Frames one eye of a toy robot; behind each eye is a round ultrasonic transducer that must hear and speak freely. 40,000 a year, two per robot, 26 mm apart.

Distances are along the eye's axis from the outer face of the shell's front wall:
- Wall: 2 mm thick, with a hole 16.8 mm across, split at mid-height so that the eye can be laid in from above.
- Transducer: 16 mm across, its front 3.2 mm behind the datum. Its other end is soldered to a board held in slots.
- A grey fabric disc, 13.2 mm across and 0.5 mm thick, covers the eye from the front.
- The rim may stand out by 1 mm at most.
- Children poke and pull at it: 90 N must not draw it out, and a finger must not reach the transducer.

One ABS moulding does three jobs: it dresses the hole, centres the transducer and guards it. The nose is 16.6 mm across, 0.1 mm clear of the wall all round, and stands 0.5 mm proud with a rounded edge.

Behind the wall the rim widens to 18.6 mm. This shoulder covers the edge of the hole by 0.9 mm, so a pull from outside loads the wall and no glue. The same thick part is bored to 16.25 mm, 2.5 mm deep, and slips over the transducer.

Sound leaves through an 11 mm opening. The fabric lies in a shallow seat in front of it, and fabric alone would not stop a finger, so a cross of 1.1 mm bars stands behind it. The bars cost about a quarter of the opening, so the sensor's range has to be tested with them. The tool parts at the shoulder, with the gate on the hidden socket.

The part in FreeCAD (millimetres):

```python
"""Eye rim. The origin is on the eye's axis at the front of the shoulder, 2.2 mm behind the wall's outer face; +Z points out of the shell."""

import math

import FreeCAD as App
import Part
from FreeCAD import Vector

DRAFT = 1
RIB_DRAFT = 0.6
EYE_D = 16.6
MESH_D = 13.2
MESH_T = 0.5
EYE_OPEN_D = 11
EYE_BAR = 1.1
EYE_NOSE = 2.7
EYE_SHOULDER = 1
EYE_SOCKET = 2.5
EYE_SOCKET_D = 18.6
TRANSDUCER_D = 16


def disc(d, start, end):
    """A disc extruded from one height to another; with the draft it narrows on the way."""
    height = abs(end - start)
    end_radius = d / 2 - height * math.tan(math.radians(DRAFT))
    return Part.makeCone(d / 2, end_radius, height, Vector(0, 0, start), Vector(0, 0, end - start))


def bar(length, width, start, end):
    """A bar along X whose sides lean in from one height to the other."""
    bottom = width / 2
    top = bottom - (end - start) * math.tan(math.radians(RIB_DRAFT))
    x = -length / 2
    profile = Part.makePolygon([
        Vector(x, -bottom, start),
        Vector(x, bottom, start),
        Vector(x, top, end),
        Vector(x, -top, end),
        Vector(x, -bottom, start),
    ])
    return Part.Face(profile).extrude(Vector(length, 0, 0))


back = -EYE_SHOULDER - EYE_SOCKET
mesh_seat = EYE_NOSE - MESH_T - 0.1

rim = disc(EYE_D, 0, EYE_NOSE)
rim = rim.makeFillet(0.5, [e for e in rim.Edges if abs(e.CenterOfMass.z - EYE_NOSE) < 0.01])
rim = rim.cut(Part.makeCylinder((MESH_D + 0.2) / 2, EYE_NOSE - mesh_seat, Vector(0, 0, mesh_seat)))

# socket for the transducer, which is also the flange behind the wall
rim = rim.fuse(disc(EYE_SOCKET_D, 0, back))
rim = rim.cut(disc(TRANSDUCER_D + 0.25, back, -EYE_SHOULDER))
rim = rim.cut(disc(EYE_OPEN_D, EYE_NOSE, -EYE_SHOULDER))

# a cross behind the mesh keeps fingers out
rib = bar(EYE_OPEN_D + 0.5, EYE_BAR, -EYE_SHOULDER, mesh_seat)
ribs = [rib.rotated(Vector(0, 0, 0), Vector(0, 0, 1), angle) for angle in (0, 90)]
rim = rim.multiFuse(ribs).removeSplitter()

result = rim
Part.show(result)
```
